The brake of a gear motor can be freed by hand: a fitter pulls a ball knob, and a rocking steel yoke draws the brake open. This part carries the knob on the yoke. Heights count from the yoke's upper face.

- Below: the yoke's plate, 4 mm thick with an 8.2 mm hole, and an M8 nut 6.5 mm thick welded under it. Nothing may stand out more than 1 mm below the nut.
- Above: a 25 mm ball knob with an M8 thread 14.5 mm deep. Its base sits at 52 mm and the ball's centre at 62 mm.
- Between: a fan cowl of 1 mm sheet, its outer face at 3.5 to 3.9 mm. The part swings 5 degrees along a slot 11 mm wide.
- For service it is unscrewed from outside, through the slot, with the cowl in place.
- It must take 200 N sideways at the ball's centre without staying bent.
- The halls are hosed down.
- 4,000 a year.

The thread in the yoke decides the material. Where it enters the nut, 66 mm below the ball's centre, the M8 core is about 6.5 mm thick: 200 N x 66 mm / 26.6 mm³ = 500 MPa. Mild steel would stay bent, so I turn the lever from tempered 42CrMo4 bar. Chrome plating protects it from the hosing.

The lower end is 10.5 mm long, which is plate plus nut, so it ends flush. Above it a collar, 10.5 mm across and 2 mm high, lands on the yoke and gives the thread a face to tighten against. It can't be much wider, as it has to pass the 11 mm slot.

The rod is 9 mm thick and has 1 mm of air on each side in the slot. Two flats, 7 mm apart, run from 6 to 12 mm up. They start about 2 mm above the cowl, so a spanner reaches them with the cowl on.

The upper M8 end is 13 mm long and stops short of the end of the knob's thread, so the knob seats on the rod's shoulder.

The model, in CadQuery:

```python
"""Release lever."""

import cadquery as cq

LEVER_D = 9
LEVER_L = 52
LEVER_ENDS = (10.5, 13)
LEVER_COLLAR, FLATS, FLATS_Z, FLATS_L = (10.5, 2), 7, 6, 6  # for a spanner, just above the cowl

lever = (
    cq.Workplane("XY", origin=(0, 0, -LEVER_ENDS[0]))
    .circle(8 / 2).extrude(LEVER_ENDS[0])
    .faces(">Z").workplane().circle(LEVER_COLLAR[0] / 2).extrude(LEVER_COLLAR[1])
    .faces(">Z").workplane().circle(LEVER_D / 2).extrude(LEVER_L - LEVER_COLLAR[1])
    .faces(">Z").workplane().circle(8 / 2).extrude(LEVER_ENDS[1])
    .faces("<Z or >Z").edges().chamfer(0.8)
)

flats = (
    cq.Workplane("XY", origin=(0, 0, FLATS_Z))
    .rarray(FLATS + LEVER_D, 1, 2, 1)
    .rect(LEVER_D, LEVER_D)
    .extrude(FLATS_L)
)

result = lever.cut(flats)
```
